- Takes the motor's belt drive on to the shaft that turns one track of a cleaning robot.
- Belt: T5, 940 mm long, 16 mm wide. The motor's pulley has 28 teeth, 379.8 mm away; the shaft must turn at 0.64 of its speed.
- Shaft: 15 mm, with a parallel key 5 × 5 × 14 whose top stands 9.5 mm from the axis.
- A loose guide disc, 75 mm across, lies against each face; the discs are 18 mm apart.
- Torque: 6 N m running, 12 N m peak, 24 N m when the brake holds.
- Splashed with dirty water; every gram counts, since the machine is carried.
- 600 a year.

A ratio of 0.64 from 28 teeth gives 44 teeth, 69.2 mm over the tips. I turn the blank from 6061 and hob it: the teeth run straight through both faces, which the loose guide discs allow. The 18 mm width leaves the 16 mm belt 1 mm each side.

The keyway is broached through the 15 mm bore, with 0.3 mm over the key's back. At 24 N m the key's flank carries 24,000 / 8.3 = 2,900 N on about 2.4 × 9 mm, or 134 MPa, which 6061-T6 bears.

Six 14 mm holes on a 21 mm radius take out 45 g. They leave 5 mm of rim under the teeth and 7 mm between holes, and the keyway points between two of them, where the hub is thickest. Anodising protects the teeth from grit and water.

The part in FreeCAD (millimetres):

```python
"""Transfer pulley."""

import math
import FreeCAD as App
import Part
from FreeCAD import Vector

Z = Vector(0, 0, 1)
SIDES = (1, -1)  # the two flanks of a tooth gap
EDGE = 0.5  # lead-in on turned edges
KEY_PLAY = 0.3  # over the back of a key
B2202 = (15, 35, 14, 21)
T5_LARGE = dict(pitch=5, teeth=44, d=69.2, module=1.5, shift=1.4, backlash=1)  # on the drive shafts
FLANK = 25
LIGHTENING = {"drive": (24, 30), "idler": (20, 31), "transfer": (14, 21)}  # six holes in a pulley: diameter, radius
BELT_KEY = (5, 14, 4.5)
BELT_PULLEY_W = 18


def polar(centre, radius, degrees):
    return centre[0] + radius * math.cos(math.radians(degrees)), centre[1] + radius * math.sin(math.radians(degrees))


LIGHTENING_AT = {pulley: [polar((0, 0), r, a) for a in range(30, 360, 60)] for pulley, (_, r) in LIGHTENING.items()}


def holes(d, spots, reach):
    """Through holes that reach to both sides of the plane."""
    return [Part.makeCylinder(d / 2, 2 * reach, Vector(x, y, -reach)) for x, y in spots]


def turned(outside, inside, length, edge=EDGE):
    """Ring with a lead-in on every outer corner."""
    ring = Part.makeCylinder(outside / 2, length).cut(Part.makeCylinder(inside / 2, length))
    return ring.makeChamfer(edge, [e for e in ring.Edges if isinstance(e.Curve, Part.Circle)])


def teeth(belt, z0, z1):
    """Tooth gaps of a timing pulley, the first on +x; hobbed with a shifted standard module and topped"""
    module, flank = belt["module"], math.radians(FLANK)
    r, shift = module * belt["teeth"] / 2, module * belt["shift"]
    width = module * math.pi / 2 - 2 * shift * math.tan(flank) + belt["backlash"]
    involute = lambda a: math.tan(a) - a
    half = lambda at: math.degrees(width / (2 * r) - involute(flank) + involute(math.acos(r * math.cos(flank) / at)))
    radii = [r + shift - k * module for k in (1.25, 0.625, 0)]
    upper, lower = ([Vector(*polar((0, 0), at, s * half(at)), z0) for at in radii] for s in SIDES)
    outline = Part.Wire([
        Part.Arc(*lower).toShape(),
        Part.LineSegment(lower[-1], upper[-1]).toShape(),
        Part.Arc(*upper[::-1]).toShape(),
        Part.LineSegment(upper[0], lower[0]).toShape(),
    ])
    gap = Part.Face(outline).extrude(Z * (z1 - z0))
    return [gap.rotated(Vector(0, 0, 0), Z, i * 360 / belt["teeth"]) for i in range(belt["teeth"])]


def keyway(key, z0, z1):
    return Part.makeBox(key[2] + key[0] + KEY_PLAY, key[0], z1 - z0, Vector(0, -key[0] / 2, z0))


def belt_pulley(size):
    """Keyed T5 pulley"""
    pulley = turned(size["d"], B2202[0], BELT_PULLEY_W)
    pulley = pulley.cut(teeth(size, 0, BELT_PULLEY_W))
    return pulley.cut(keyway(BELT_KEY, 0, BELT_PULLEY_W))


pulley = belt_pulley(T5_LARGE)
pulley = pulley.cut(holes(LIGHTENING["transfer"][0], LIGHTENING_AT["transfer"], BELT_PULLEY_W))

result = pulley
Part.show(result)
```
